Carries a lithium battery low in a round underwater hull, between two chassis discs. Heights are measured from the tray's underside, other places from the middle of the bay.

- The discs' faces are 150 mm apart. Each has two M4 through-screws, 62 mm to either side and 14 mm up, with nuts on the tray's side.
- Battery: 118 mm along the hull, 140 across, 84 high, 3.2 kg. It comes out sideways without the discs being undone.
- Rubber buffers on the discs, 75 mm up, hold it lengthwise.
- Trim shims lie on the aft disc's face, from 23.5 to 66.5 mm up, and slide out sideways.
- Two straps, 20 mm wide and 1 mm thick, go round battery and tray, 38 mm fore and aft of the middle.
- Two chassis rods, 10 mm thick, run lengthwise under the tray, 34.5 mm to either side. Their tops lie 1.9 mm below it.
- The hull's bore is 238 across, and its axis lies 88 mm up.
- Dry air; the hull may be carried in any position.

We build 20 vehicles a year with one each.

The battery leaves sideways, so the tray may have walls only at its ends, and those are just where the screws are. That makes it a channel: 2 mm 5052-H32, laser-cut and folded twice, left bare because it stays dry.

It is 150 mm long over its lips, so it also spaces the discs, and 140 wide like the battery. Its lower edges keep 6 mm to the hull. The lips are 22 mm high. They end 1.5 mm below the trim shims and well below the buffers, and leave 14 mm beside the battery for the nuts.

Two openings of 40 mm lighten the floor between the straps. Across them 60 mm of sheet remain. With the battery's 31 N spread over the span, 31 x 150 / 8 over 40 mm³ gives about 15 MPa, so a thicker sheet would only add mass.

The straps pass under the plain floor on both sides of the openings, through the 1.9 mm above the rods, and hold the battery when the hull is turned over.

The battery slides out over the cut edges, and the straps bear on them. Sharp edges could cut into its casing and the webbing, so those of the outline and of both openings are broken by 0.3 mm. The screw holes are only deburred, as a break would narrow the seats of their nuts.

The part in build123d (millimetres):

```python
"""Battery tray."""

from build123d import *

CLEAR = {2: 2.4, 3: 3.4, 4: 4.5, 5: 5.5, 6: 6.6, 8: 9}
EDGE_BREAK = 0.3  # on cut edges that the battery, a strap or a hand meets
DISC = 8
AFT_DISC_AT = 50
FRONT_DISC_AT = 208
BAY = FRONT_DISC_AT - AFT_DISC_AT - DISC
SHELF_SHEET, SHELF_WIDE, SHELF_LIP, SHELF_SCREW_Y, SHELF_SCREW_IN = 2, 140, 22, 62, 14
UP = (Align.CENTER, Align.CENTER, Align.MIN)


def drilled(d, depth):
    with Locations((0, 0, -depth)):
        Cylinder(d / 2, depth + 0.3, align=UP, mode=Mode.SUBTRACT)


TRAY_OPENINGS = [(40, [(0, -35), (0, 35)])]
openings = TRAY_OPENINGS

with BuildPart() as part:
    with BuildSketch(Plane.XZ) as sketch:
        Rectangle(BAY, SHELF_LIP, align=(Align.CENTER, Align.MIN))
        fillet(sketch.vertices().group_by(Axis.Y)[0], 2 * SHELF_SHEET)
        with Locations((0, SHELF_SHEET + SHELF_LIP)):
            RectangleRounded(BAY - 2 * SHELF_SHEET, 2 * SHELF_LIP, SHELF_SHEET, mode=Mode.SUBTRACT)
    extrude(amount=SHELF_WIDE / 2, both=True)
    sides, lip_tops = part.edges().group_by(Axis.Y), part.edges().filter_by(Axis.Y).group_by(Axis.Z)[-1]
    chamfer(sides[0] + sides[-1] + lip_tops, EDGE_BREAK)
    with Locations([Pos(0, y, SHELF_SCREW_IN) * Rot(0, 90, 0) for y in (-SHELF_SCREW_Y, SHELF_SCREW_Y)]):
        Cylinder(CLEAR[4] / 2, BAY, mode=Mode.SUBTRACT)
    for d, places in openings:
        with Locations([(*at, SHELF_SHEET) for at in places]):
            drilled(d, SHELF_SHEET)
        chamfer(part.edges().filter_by(GeomType.CIRCLE).filter_by(lambda edge: abs(edge.radius - d / 2) < 0.01), EDGE_BREAK)

result = part.part
```
